Three cable bundles pass up the hollow axis of a robot's turret. The turret turns ±185° while a steel sleeve around the cables stands still. This liner turns with the turret, so that the cables never rub on the sleeve. Datum: the turret's top face, on the axis, z up.

- Sleeve: bore 90 mm, from z = -195 to -14; below it the base's opening, at least 96 mm wide, ends at z = -228.
- Hole in the turret's top: 108 mm.
- Two M6 threads in the top face, 70 mm from the axis, at 35° and 135°; screws with 18 mm washers.
- A bought rubber press seal closes the upper mouth. It needs an 80 mm bore, 26 mm deep, and a flat rim for its 96 mm flange.
- Cables pull down with up to 100 N.
- Yearly need: 150.

The seal asks for an 80 mm bore and the sleeve leaves 90. A 4 mm wall makes the tube 88 mm outside, with 1 mm of running gap all round. It reaches down to z = -235, 7 mm past the base's opening, so the cables bend over plastic and not over an iron edge. The inner edge there is rounded to 3 mm.

At the top a 4 mm flange of 114 mm rests on the turret round the 108 mm hole. A cone widens the tube from 88 to 104 mm just under it, which stiffens the joint and still enters the hole. Two round ears carry 7.5 mm holes for the screws.

I print it in PA12 powder. The material is kind to cable jackets, and 150 a year doesn't repay a mould for a tube 239 mm long. Turning it would start from a block wide enough for the ears and waste most of it.

CAD program (CadQuery, mm):

```python
"""Cable guide."""

from math import cos, radians, sin
import cadquery as cq

LEAD = 0.8  # lead-in chamfer
BASE_H = 210
BASE_CEILING = BASE_H - 40
GUIDE_BORE, GUIDE_WALL, GUIDE_SCREWS = 80, 4, (70, (35, 135))
TABLE_Z = (368, 395)


def polar(r, angle):
    return r * cos(radians(angle)), r * sin(radians(angle))


GUIDE_EARS = [polar(GUIDE_SCREWS[0], angle) for angle in GUIDE_SCREWS[1]]


def make_cable_guide():  # lines the sleeve and turns with the turret; the seal in its mouth carries the cables
    d, end = GUIDE_BORE + 2 * GUIDE_WALL, BASE_CEILING - 10 - TABLE_Z[1]
    profile = [
        (GUIDE_BORE / 2, end),
        (d / 2 - 0.5, end),
        (d / 2, end + 0.5),
        (d / 2, -10),
        (d / 2 + 8, 0),
        (57, 0),
        (57, GUIDE_WALL),
        (GUIDE_BORE / 2 + LEAD, GUIDE_WALL),
        (GUIDE_BORE / 2, GUIDE_WALL - LEAD),
    ]
    ears = cq.Workplane("XY").pushPoints(GUIDE_EARS).circle(30 / 2).extrude(GUIDE_WALL)
    screws = cq.Workplane("XY").pushPoints(GUIDE_EARS).circle(7.5 / 2).extrude(GUIDE_WALL)
    return (
        cq.Workplane("XZ")
        .polyline(profile)
        .close()
        .revolve(360, (0, 0, 0), (0, 1, 0))
        .faces("<Z")
        .edges(cq.selectors.RadiusNthSelector(0))
        .fillet(3)
        .union(ears)
        .cut(screws)
    )


result = make_cable_guide()
```
